At the end of each drone arm, a mount joins the rotor motor and its speed controller to the arm tube. Datum: x outward from the rotor axis, z up from the tube's axis.

- The tube is 45 mm in diameter and ends at x = −45. It may be cross-drilled at mid-height. Leads leave through a 20 mm hole in its top at x = −96.
- The motor stands at z = 30 on a foot 84 mm across, with four M6 threads on a 66 mm circle.
- The controller stands at the same height, with M4 threads at x = −113 and −80, y = ±35.
- Four M4 posts hang from the mount at (52, ±22) and (−52, ±34).
- A cable, the 10 mm spray hose and, on one arm, an antenna lead leave the tube's open end and turn down under the motor, whose shaft end must stay within reach from below.
- Thrust is 435 N upward; torque is 21.5 N m.
- Outdoors, in spray. 800 a year.

A flat deck over a round clamp has the same section along its whole length, so I extrude it in 6061-T6. At 800 a year the die pays, and each 181 mm length needs only sawing and milling.

The clamp has 4.5 mm sides and holds 76 mm of tube. Three M5 screws close a 3 mm slit below. A cross bolt at x = −62 stops the mount from turning or sliding; it lies at mid-height, where bending strains the tube least.

Beyond the tube's end the clamp is milled away, and only the deck, 84 mm wide and 7.5 mm thick, carries the motor. At x = −45 it bends with 435 × 0.045 = 19.6 N m, or 25 MPa.

A 40 mm hole at the rotor axis keeps the shaft's end within reach, and a 20 mm hole meets the one in the tube.

The part in CadQuery (millimetres):

```python
"""Motor mount. An extruded clamp with a deck; the clamp is cut away under the motor."""

import cadquery as cq

CLEARANCE = {3: 3.4, 4: 4.5, 5: 5.5, 6: 6.6, 8: 9}
TUBE_D = 45
TUBE_END = -45
DECK_Z, DECK_T, DECK_HALF, MOUNT_X = 30, 7.5, 42, (-121, 60)
MOUNT_SIDE, LUG_HALF, LUG_Z, LUG_ROOT, LUG_START, SLIT, DECK_CORNER = 27, 9, -36, -26, -98, 3, (45, 27)
CLAMP_SCREWS, CLAMP_Z, MOUNT_BOLT, LEAD_HOLE = (-90, -72, -54), -31, -62, (-96, 20)
POSTS = ((52, 22), (52, -22), (-52, 34), (-52, -34))
ESC_SCREWS = ((-113, 35), (-113, -35), (-80, 35), (-80, -35))
MOTOR_PCD = 66

DECK_UNDER = DECK_Z - DECK_T
MOUNT_LENGTH = MOUNT_X[1] - MOUNT_X[0]
# Corners (y, z, radius) of one half of the section
MOUNT_HALF = ((DECK_HALF, DECK_Z, 1), (DECK_HALF, DECK_UNDER, 1), (20, DECK_UNDER, 2), (MOUNT_SIDE, 11, 10), (MOUNT_SIDE, -13, 14), (LUG_HALF, -26.5, 1), (LUG_HALF, LUG_Z, 1))
MOUNT_SECTION = [(y, z) for y, z, r in MOUNT_HALF] + [(-y, z) for y, z, r in reversed(MOUNT_HALF)]


def mount_extrusion():
    end = cq.Workplane("YZ", origin=(MOUNT_X[0], 0, 0))
    length = end.polyline(MOUNT_SECTION).close().extrude(MOUNT_LENGTH)
    for radius in (1, 2, 10, 14):
        corners = [(y, z) for y, z, r in MOUNT_HALF if r == radius]
        length = (
            length.edges("|X")
            .filter(lambda e: (round(abs(e.Center().y), 3), round(e.Center().z, 3)) in corners)
            .fillet(radius)
        )
    bore = cq.Workplane("YZ", origin=(MOUNT_X[0], 0, 0)).circle(TUBE_D / 2).extrude(MOUNT_LENGTH)
    return length.cut(bore)


def block(x0, x1, width, z0, z1):
    """A box from x0 to x1 and z0 to z1, centred on y = 0."""
    return cq.Workplane("XY", origin=(x0, 0, z0)).box(x1 - x0, width, z1 - z0, centered=(False, True, False))


mount = (
    mount_extrusion()
    .cut(block(TUBE_END, 99, 100, LUG_Z, DECK_UNDER))
    .cut(block(-130, LUG_START, 100, LUG_Z, LUG_ROOT))
    .cut(block(*MOUNT_X, SLIT, LUG_Z, 0))
)

for s in (1, -1):
    corner = (
        cq.Workplane("XY")
        .polyline([(DECK_CORNER[0], s * (DECK_HALF + 1)), (MOUNT_X[1] + 1, s * (DECK_HALF + 1)), (MOUNT_X[1] + 1, s * DECK_CORNER[1])])
        .close()
        .extrude(DECK_Z)
    )
    mount = mount.cut(corner)

deck_holes = (
    cq.Workplane("XY")
    .circle(40 / 2)
    .polarArray(MOTOR_PCD / 2, 45, 360, 4)
    .circle(CLEARANCE[6] / 2)
    .extrude(DECK_Z)
)
screw_holes = cq.Workplane("XY").pushPoints(POSTS + ESC_SCREWS).circle(CLEARANCE[4] / 2).extrude(DECK_Z)
lead_hole = cq.Workplane("XY").pushPoints([(LEAD_HOLE[0], 0)]).circle(LEAD_HOLE[1] / 2).extrude(DECK_Z)
mount = mount.cut(deck_holes).cut(screw_holes).cut(lead_hole)

mount_bolt = cq.Workplane("XZ").pushPoints([(MOUNT_BOLT, 0)]).circle(CLEARANCE[5] / 2).extrude(30, both=True)
clamp_spots = [(x, CLAMP_Z) for x in CLAMP_SCREWS]
clamp_clearance = cq.Workplane("XZ").pushPoints(clamp_spots).circle(CLEARANCE[5] / 2).extrude(LUG_HALF + 1)
clamp_thread = cq.Workplane("XZ").pushPoints(clamp_spots).circle(5 / 2).extrude(-LUG_HALF - 1)
mount = mount.cut(mount_bolt).cut(clamp_clearance).cut(clamp_thread)

result = mount
```
